Beside a robot's sliding door there is a gap between the goods compartment and the door jamb, where small goods or fingers could slip through. Close it, on each side of the door: 4,000 pieces a year.

Heights are from the floor, and y is from the robot's axis, negative toward the door. The compartment's plastic side wall is flat, ends at y = -113 and leans outward 0.6 degrees. Its outer face is at x = 142.5 at 548 mm height. Forward of y = -88 the wall begins only at about 610 mm height, above the drive plate. The jamb's inner face lies at y = -146 at 613 mm, -140 at 690, -136 at 760 and -134 at 800. A door 283 mm wide slides vertically between the two sides.

An aluminium drive plate reaches x = 145 behind the door, with its front face at y = -97 and its top at 596 mm. The roof's underside is at 879 mm. The part carries only the nudge of goods, is seen when the door is open, and gets wiped clean.

Since the compartment wall is flat, a flat cheek bonded to its outside closes the gap. The lap is about 25 mm, from y = -88 to the wall's end at -113, and the wall's lean passes to the cheek. Black ABS, 2 mm thick, bonds well to the plastic wall and needs no paint.

The front edge follows the jamb in straight steps and stays about 2 mm short of it, so the shell can be lowered past. On the inside the door keeps 1.2 mm of play at the cheek's foot, and more higher up because of the lean.

The lower rear corner is cut on a slant from y = -112 at 570 mm to -88 at 615 mm. At the drive plate's top this leaves about 1 mm. The upper edge ends 1 mm under the roof. Corners are rounded to 2 mm.

It is a flat outline, so it is routed from sheet, without a mould. A laser would melt the edges of ABS and give off hydrogen cyanide.

The part in CadQuery (millimetres):

```python
"""Door cheek, lying flat: x is the robot's y, y is the height above 548 mm from the floor, and z is the thickness."""

import cadquery as cq

WALL = 3
RING_Z = 214
DECK_TOP = RING_Z - WALL
PLATE_T = 6
UPRIGHT_L = 331
SHELF_Z = DECK_TOP + UPRIGHT_L
SHELF_TOP = SHELF_Z + PLATE_T
CHEEK_T, CHEEK = 2, [(-145, 570), (-112, 570), (-88, 615), (-88, 878), (-125, 878), (-132, 872), (-132, 800), (-137.5, 690), (-144, 613)]  # (y, height from the floor): from the compartment wall to the jamb

result = (
    cq.Workplane("XY")
    .polyline([(y, z - SHELF_TOP) for y, z in CHEEK])
    .close()
    .extrude(CHEEK_T)
    .edges("|Z")
    .fillet(2)
)
```
